Left half of a spring-balanced lever that carries a patient's forearm, parted on its mid-plane. Datum: pivot axis, x toward the load, z up.

- Pivot: a 608 bearing (22 × 7 mm), flush with the outer face 14 mm from the mid-plane.
- Load end: a 35 mm ball centred at x 185, with 60 N down at worst, 78 mm to its side, which also twists the lever with 4.7 N m. It is clamped on a 16 × 16 × 10 mm metal block that starts 15 mm behind its centre, on a line falling 12° toward the pivot. The block is glued into this half. The M6 clamp screw is driven from below.
- Spring: 285 N down, shared by both halves, on a 7.8 × 5 mm stub at x −27, z 8, its end chamfered 0.4 mm. The stub's rocker is 13.4 mm wide. From it the M6 tension screw runs down to the spring, up to 30° toward the load when the lever dips.
- Upper stop: a 10 mm rubber buffer, 22.5 mm from the pivot and 8.5 mm from the mid-plane, 47° below −x.
- Right half: M3 screws at (−50, 8), (76, 0), (163, 7.6), (168, −15.9); sockets 6.8 × 1.5 mm at the first two.
- 150 a year.

At 150 a year this shape, with pockets on both faces, doesn't repay a mould. I print it in PA12 powder and then bore the bearing's seat to 21.94 mm for a press fit, against a shoulder of 19 mm bore.

The half is 14 mm thick. A pocket between x 17 and 69 leaves a 4 mm outer wall. The stub turns in an 8.2 mm hole. The gap beside the rocker, the hole's lead-in and the stub's chamfer leave 3.9 mm of it bearing, so half the spring's pull gives 142 N / (7.8 × 3.9) = 4.7 MPa.

The nose cups the ball with 0.3 mm of play, so the ball bears only on the metal block, and nylon carries none of the clamp's preload. A slot from x 86 to 158 lets a straight driver reach the M6 screw. Round the lowest M3 screw the underside drops to a chin at z −21.

A heel of 27.5 mm radius lands on the buffer. A rocker's window cut right through would trim the heel to 7 mm from the mid-plane, and it would meet only 6.5 mm of the buffer's 10 mm width. So the window stops at z −10, and the heel starts 4 mm from the mid-plane and meets 9.5 mm. The rocker reaches down to z −8.3 as it swings, which leaves 1.7 mm under it, and the M6 screw passes the heel with 1 mm to spare. Two 6.5 mm spigots locate the right half, and four 4 mm holes take heat-set M3 inserts. The spigots are 1.2 mm tall, 0.3 mm less than their sockets are deep: at the full 1.5 mm, a slightly proud print would hold the halves apart.

The part in CadQuery (millimetres):

```python
"""Lever left."""

import cadquery as cq

X = cq.Vector(1, 0, 0)
Y = cq.Vector(0, 1, 0)
BEARING_W = 7
INSERT_L = 6
NYLON_SEAT_D, SEAT_LEAD, SEAT_SHOULDER_D = 21.94, 0.4, 19  # bored for the pressed outer ring
LEVER_L = 185
LEVER_HALF = 14
LEVER_R = 15
LEVER_NOSE_R = 13
LEVER_TAIL = 62
LEVER_EDGE = 3.5
LEVER_WINDOW, LEVER_WINDOW_W, LEVER_SLOT, LEVER_CREST = (-41, -13), 14, (86, 158), 14
LEVER_WINDOW_FLOOR = -10  # under the rocker's swing, and above the heel's face
SPIGOTS, SPIGOT_D, SPIGOT_H = [(-50, 8), (76, 0)], 6.5, 1.2  # they end 0.3 short of their sockets' floor
TAIL_UNDER = 3
HEEL_ANGLE, HEEL_R, HEEL_Y = 227, 27.5, 4
TRUNNION_X, TRUNNION_Z, STUB_D, STUB_L = -27, 8, 8, 5
BALL_D = 35
BALL_FLAT = 15
NOSE_X, BALL_PLAY, CHIN = LEVER_L - 11, 0.3, 21  # the lever's nose cups the ball without touching it
ROLL_BLOCK, ROLL_BLOCK_L, ROLL_SCREWS = 16, 10, 12
ROLL_SLANT, ROLL_REACH = 12, BALL_FLAT + ROLL_BLOCK_L  # the screw points down out of the lever's slot, so that a straight driver reaches it
WASHER_D = 12
ROLL_AXIS = cq.Location((LEVER_L, 0, 0), (0, 1, 0), -ROLL_SLANT)  # in the lever


def point(frame, *p):
    return (frame * cq.Location(p)).toTuple()[0]


def bore(d, start, along, length, lead=0.0):
    """A hole from its mouth, with a lead-in or countersink of 45 degrees."""
    start = cq.Vector(start)
    tool = cq.Workplane(obj=cq.Solid.makeCylinder(d / 2, length, start, along))
    if lead:
        tool = tool.union(cq.Workplane(obj=cq.Solid.makeCone(d / 2 + lead, d / 2, lead, start, along)))
    return tool


def across(width, middle=0.0):
    return middle - width / 2, middle + width / 2


def outline(points, radius=0.0):
    """A polygon with rounded corners; a third number gives a corner its own radius."""
    sketch = cq.Sketch().polygon([p[:2] for p in [*points, points[0]]])
    for p in points:
        if r := p[2] if len(p) > 2 else radius:
            sketch = sketch.vertices(cq.selectors.NearestToPointSelector((*p[:2], 0))).fillet(r).reset()
    return sketch


def rectangle(xs, ys, radius=0.0):
    return outline([(xs[0], ys[0]), (xs[1], ys[0]), (xs[1], ys[1]), (xs[0], ys[1])], radius)


def lever_half():
    """What the two halves share, on the +y side."""
    tail = [(-LEVER_TAIL, LEVER_NOSE_R - 1, 4), (-LEVER_TAIL, TAIL_UNDER, 4), (-34, TAIL_UNDER, 5), (-23, -LEVER_R, 4)]
    chin = [(LEVER_SLOT[1] + 2, -LEVER_NOSE_R, 1), (LEVER_SLOT[1] + 4, -CHIN, 4), (NOSE_X, -CHIN, 4)]  # round the lower screw of the roll block
    profile = outline([*tail, (45, -LEVER_R, 100), (110, -LEVER_NOSE_R, 100), *chin, (NOSE_X, LEVER_NOSE_R, 4), (80, LEVER_NOSE_R, 200), (LEVER_CREST, LEVER_R + 2, 30)])
    body = cq.Workplane("XZ").placeSketch(profile).extrude(-LEVER_HALF)
    body = body.faces(">Y").edges().fillet(LEVER_EDGE)
    body = body.faces("<Y").edges().chamfer(0.3)

    # the heel
    heel = rectangle((LEVER_R, HEEL_R), (-LEVER_R, 0)).circle(HEEL_R, mode="i")
    body = body.union(
        cq.Workplane("XZ", origin=(0, HEEL_Y, 0))
        .transformed(rotate=(0, 0, HEEL_ANGLE))
        .placeSketch(heel)
        .extrude(-(LEVER_HALF - HEEL_Y))
    )

    # before it the hub is round, and passes the buffer
    relief = (
        rectangle((0, HEEL_R), (0, HEEL_R))
        .moved(cq.Location((0, 0, 0), (0, 0, 1), HEEL_ANGLE))
        .push([(HEEL_R / 2, -HEEL_R)])
        .rect(HEEL_R, 2 * HEEL_R, mode="s")
        .reset()
        .circle(LEVER_R, mode="s")
    )
    body = body.cut(cq.Workplane("XZ").placeSketch(relief).extrude(-LEVER_HALF))

    # the rocker's window leaves the heel whole
    window = rectangle(LEVER_WINDOW, across(LEVER_WINDOW_W), 2)
    body = body.cut(
        cq.Workplane("XY", origin=(0, 0, LEVER_WINDOW_FLOOR)).placeSketch(window).extrude(20 - LEVER_WINDOW_FLOOR)
    )
    slot = outline([(LEVER_SLOT[0], -4), (LEVER_SLOT[1], -7.5), (LEVER_SLOT[1], 7.5), (LEVER_SLOT[0], 4)], 1.4)
    body = body.cut(cq.Workplane("XY", origin=(0, 0, -20)).placeSketch(slot).extrude(40))

    # room for the tension screw under the dipped lever
    room = outline([(LEVER_WINDOW[1] - 2, -2), (LEVER_WINDOW[1] + 7, -LEVER_R - 1), (LEVER_WINDOW[0], -LEVER_R - 1), (LEVER_WINDOW[0], -2)])
    body = body.cut(cq.Workplane("XZ").placeSketch(room).extrude(-HEEL_Y))

    # seam across the crest
    body = body.cut(
        cq.Workplane("XY", origin=(LEVER_CREST, 0, LEVER_R + 1.5)).box(0.8, LEVER_HALF, 1.5, centered=(True, False, False))
    )

    # hollow
    body = body.cut(cq.Workplane("XZ").placeSketch(rectangle((17, 69), across(18), 5)).extrude(-(LEVER_HALF - 4)))

    # the support beside the lever keeps the bearing on its shoulder
    body = body.cut(bore(NYLON_SEAT_D, (0, LEVER_HALF, 0), -Y, BEARING_W, SEAT_LEAD))
    body = body.cut(bore(SEAT_SHOULDER_D, (0, 0, 0), Y, LEVER_HALF))
    body = body.cut(bore(STUB_D + 0.2, (TRUNNION_X, LEVER_WINDOW_W / 2, TRUNNION_Z), Y, STUB_L, 0.4))

    # the halves shut on the roll block; the ball's screw goes in from below
    roll = (
        cq.Workplane("XY", origin=(-ROLL_REACH - 0.1, 0, 0))
        .box(ROLL_REACH + 0.1, ROLL_BLOCK, ROLL_BLOCK + 0.2, centered=(False, True, True))
        .union(bore(WASHER_D + 0.6, (-ROLL_REACH, 0, 0), -X, ROLL_REACH + 6))
    )
    body = body.cut(cq.Workplane(obj=roll.val().moved(ROLL_AXIS)))
    return body.cut(cq.Workplane("XY", origin=(LEVER_L, 0, 0)).sphere(BALL_D / 2 + BALL_PLAY))


LEVER_SCREWS = [*SPIGOTS, *[point(ROLL_AXIS, -BALL_FLAT - ROLL_BLOCK_L / 2, 0, s * ROLL_SCREWS)[::2] for s in (-1, 1)]]

result = (
    lever_half()
    .mirror("XZ")
    .union(cq.Workplane("XZ").pushPoints(SPIGOTS).circle(SPIGOT_D / 2).extrude(-SPIGOT_H))
    .cut(
        cq.Workplane("XZ", origin=(0, SPIGOT_H, 0))
        .pushPoints(LEVER_SCREWS)
        .circle(4 / 2)
        .extrude(SPIGOT_H + INSERT_L + 2)
    )
)
```
